The fixed upper half of a telescoping table leg hangs from a welded flange, which is the datum, and a 70 mm square tube slides inside it. Two bolts at a time cross the leg at 315.4, 366.2 or 417 mm below the datum, with 16 mm shanks at the near wall and M12 tails at the far wall, where nuts 19 mm square are welded outside and the inner tube is clamped flat. At the lowest setting the inner tube's top is 44 mm below the datum and its foot plate 459 mm below; at the highest both are 254 mm lower. The sliding tube is powder coated, the worst load is 4.6 kN with 410 N m of bending, and 4,000 are needed a year.

Stock 80 mm square tube with a 3.5 mm wall has a 73 mm bore. That leaves the inner tube 3 mm in all, 1.5 mm a side, for mill tolerance, paint and the weld seam; a 4 mm wall would leave only 2 mm. The play vanishes once the bolts clamp the walls together. The seam faces the bolt heads, away from the clamped side.

A length of 453 mm stops 6 mm above the foot plate at the lowest setting and still overlaps the inner tube by 155 mm at the highest.

At the three bolt levels the near wall has 16.5 mm holes for the shanks and the far wall 12.5 mm holes, which leave more metal around the clamp. Five more pairs of holes above them, and eight pairs in the other two faces, take no bolts.

Through the holes, 410 N m gives about 20 MPa. The tube is S355, sawn and jig drilled.

The part in build123d (millimetres):

```python
"""Outer tube, upright on z = 0, its lower end; the flange's underside, the datum, is at z = 453. The near wall, on the bolt heads' side, is at -x."""

from build123d import *

IN = 25.4
GRID = 2 * IN
OUTER, OUTER_L, OUTER_FIRST = 80, 453, 36
OUTER_WALL = 3.5  # stock tube; the bore has room for both tubes' tolerances, the coat and the seam, which lies on the heads' side
LEG_HOLE, LEG_HOLES = 16.5, 8
TAIL_HOLE = 12.5  # in the far walls, where the height bolts clamp
STEP = IN
WELD_NUTS = 3  # for the lowest setting both bolts go one hole higher
ALONG, ACROSS = (1, 0), (0, 1)
OUTER_HOLES = [(ALONG, OUTER_FIRST + i * GRID, TAIL_HOLE if i < WELD_NUTS else LEG_HOLE) for i in range(LEG_HOLES)]
OUTER_HOLES += [(ACROSS, OUTER_FIRST + STEP + i * GRID, LEG_HOLE) for i in range(LEG_HOLES)]
side = OUTER
wall = OUTER_WALL
length = OUTER_L
holes = OUTER_HOLES

with BuildPart() as tube:
    with BuildSketch():
        RectangleRounded(side, side, 2 * wall)
        RectangleRounded(side - 2 * wall, side - 2 * wall, wall, mode=Mode.SUBTRACT)
    extrude(amount=length)
    for (x, y), z, far_d in holes:
        with Locations(Plane((-x * side / 2, -y * side / 2, z), z_dir=(-x, -y, 0))):
            Hole(LEG_HOLE / 2, 2 * wall)
            Hole(far_d / 2)

result = tube.part
```
